Once a year a technician opens a 7 kg rack power unit from below, through this part, which also rests on the frame's angles and slides along them. It lies against 20 mm flanges along both sides of a chassis 574 mm wide and 305 mm deep. Taking the centre line and the front panel's back face as datums, M3 threads in those flanges lie at x ±275, y 32.5, 152.5 and 272.5; the rear panel, at y 305, is screwed to it with M3 at x 0 and ±170, 12 mm above its underside. It must be earthed through its fixings.

Sliding on angles means that no screw head may stand proud, so the six flange screws sit in 6.8 mm countersinks. These are 1.6 mm deep, which 2 mm sheet can just hold. I use 5052-H32, laser cut and folded, with a conductive conversion coat so that the screws earth it.

The flat is 570 mm wide, 2 mm short of the chassis on each side, and covers both flanges. Between the flanges, the front and rear edges turn up into lips 530 mm long and 20 mm high. They stiffen the wide sheet across its span.

The rear lip also gives the rear panel something to hold. Three 4.2 mm holes in it take M3 clinch nuts, so the panel's screws need no loose nuts inside a closed box.

The model, in OpenSCAD:

```openscad
// Cover. y = 0 is the front panel's front face, PANEL_T ahead of its back face; z = 0 is the cover's underside.

$fn = 96;

PANEL_T = 3;
CLINCH = 4.2;
SINK = [3.6, 6.8];  // hole, countersink for ISO 10642
T = 2;
BEND_R = 2;
BODY_W = 574;
BODY_D = 305;
COVER_Z = 0;
SIDE = BODY_W / 2;
BACK = PANEL_T + BODY_D;
FLANGE = 20;
RELIEF = 5;
SEAM = 2;
INSET = 12;
COVER_PITCH = 120;
LIP_X = [-170, 0, 170];
eps = 0.01;

function pair(pitch, middle = 0) = [middle - pitch / 2, middle + pitch / 2];

FLANGE_X = pair(BODY_W - 2 * INSET);
COVER_HOLES = [for (x = FLANGE_X, i = [-1, 0, 1]) [x, PANEL_T + BODY_D / 2 + i * COVER_PITCH]];
COVER_LIP_HOLES = [for (x = LIP_X) [x, COVER_Z + INSET]];

// A rectangle from corner to corner, with its two lower corners rounded.
module trough(low, high, r) {
    hull() {
        for (x = [low[0] + r, high[0] - r])
            translate([x, low[1] + r]) circle(r);
        translate([low[0], high[1] - 1]) square([high[0] - low[0], 1]);
    }
}

// The section of a strip folded up at the front and the rear.
module folded_section(front, rear, floor, lip, t, r) {
    difference() {
        trough([front, floor], [rear, lip], r + t);
        trough([front + t, floor + t], [rear - t, lip + eps], r);
    }
}

// A countersunk hole through a sheet of thickness t, sunk at 90 degrees from below.
module countersunk_hole(d, sink_d, t) {
    depth = (sink_d - d) / 2;
    translate([0, 0, -eps]) {
        cylinder(h = t + 2 * eps, d = d);
        cylinder(h = depth + eps, r1 = sink_d / 2 + eps, r2 = d / 2);
    }
}

difference() {
    union() {
        rotate([90, 0, 90])
            linear_extrude(height = 2 * (SIDE - FLANGE - SEAM), center = true)
                folded_section(PANEL_T + SEAM, BACK, COVER_Z, COVER_Z + FLANGE, T, BEND_R);
        translate([-(SIDE - T), PANEL_T + SEAM + RELIEF, COVER_Z])
            cube([BODY_W - 2 * T, BODY_D - SEAM - 2 * RELIEF, T]);
    }

    // flush, to slide on the frame's angles
    for (p = COVER_HOLES)
        translate([p[0], p[1], COVER_Z])
            countersunk_hole(SINK[0], SINK[1], T);

    for (p = COVER_LIP_HOLES)
        translate([p[0], BACK + eps, p[1]])
            rotate([90, 0, 0])
                cylinder(h = T + 2 * eps, d = CLINCH);
}
```
